A telescopic drive sleeve carries power to one crawler of a small field machine. Its body is steel tube, 34.925 mm outside with a 2.1 mm wall. I need the piece that goes in each end and turns the tube with a hexagon bar, 22.225 mm across flats.

At one end a short hexagon stub enters 30 mm and must stay put. It has a 6.6 mm cross hole 15 mm from the sleeve's end face. At the other end a long bar slides when the track width is changed, and needs grease. At the widest setting only 38 mm of that bar is still inside the sleeve.

Torque is 70 N m at about 165 rpm. The sleeve passes through a 42 mm hole in a frame rail, so nothing may stand out beyond 38 mm diameter. Expect mud. One design for both ends, please: 120 a year.

One hub can serve both ends if its cross hole has two uses. The 6 mm hole, 15 mm from the outer face, takes a spring pin through the stub at the fixed end, and grease at the sliding end. There both its mouths would let mud in to the bar, so each is shut with a 6 mm push-in plug of polyethylene, pulled out for greasing. The plug is no more than 4 mm deep, to clear the bar, and its head is no more than 10 mm across and 1 mm high, so that its rim too stays within 38 mm diameter.

The hub is turned from S235, which welds to the tube, and the hexagon is broached right through at 22.4 mm, so the bar slides with about 0.2 mm of play. The total length is 38 mm, so at the widest setting the bar still fills the whole hexagon.

An 8 mm spigot of 30.5 mm diameter fits the tube's 30.7 mm bore and centres the hub for welding at the shoulder. Outside the tube the hub is 34.5 mm in diameter, just under the tube's own size, and passes the 42 mm hole. Over the hexagon's corners it keeps 4.3 mm of wall there, and 2.3 mm in the spigot.

CAD program (CadQuery, mm):

```python
"""Drive hub. At the fixed end its cross hole takes a spring pin; at the sliding end it takes grease, and a push-in plug in each mouth."""

import math

import cadquery as cq

EDGE = 0.5
SPRING_PIN = 6
HEX_BORE = 22.4
CROSS_PIN = 15
DRIVE_TUBE = 34.925
DRIVE_HUB = 30
DRIVE_SPIGOT = 8

hub = (
    cq.Workplane("XY")
    .circle(34.5 / 2)
    .extrude(DRIVE_HUB)
    .faces("<Z or >Z")
    .edges()
    .chamfer(EDGE)
    .faces(">Z")
    .workplane()
    .circle(30.5 / 2)
    .extrude(DRIVE_SPIGOT)
    .faces(">Z")
    .edges()
    .chamfer(EDGE)
)

hex_bore = (
    cq.Workplane("XY")
    .polygon(6, HEX_BORE / math.cos(math.pi / 6))
    .extrude(DRIVE_HUB + DRIVE_SPIGOT)
)

cross_hole = (
    cq.Workplane("XZ", origin=(0, 0, CROSS_PIN))
    .circle(SPRING_PIN / 2)
    .extrude(DRIVE_TUBE / 2, both=True)
)

result = hub.cut(hex_bore).cut(cross_hole)
```
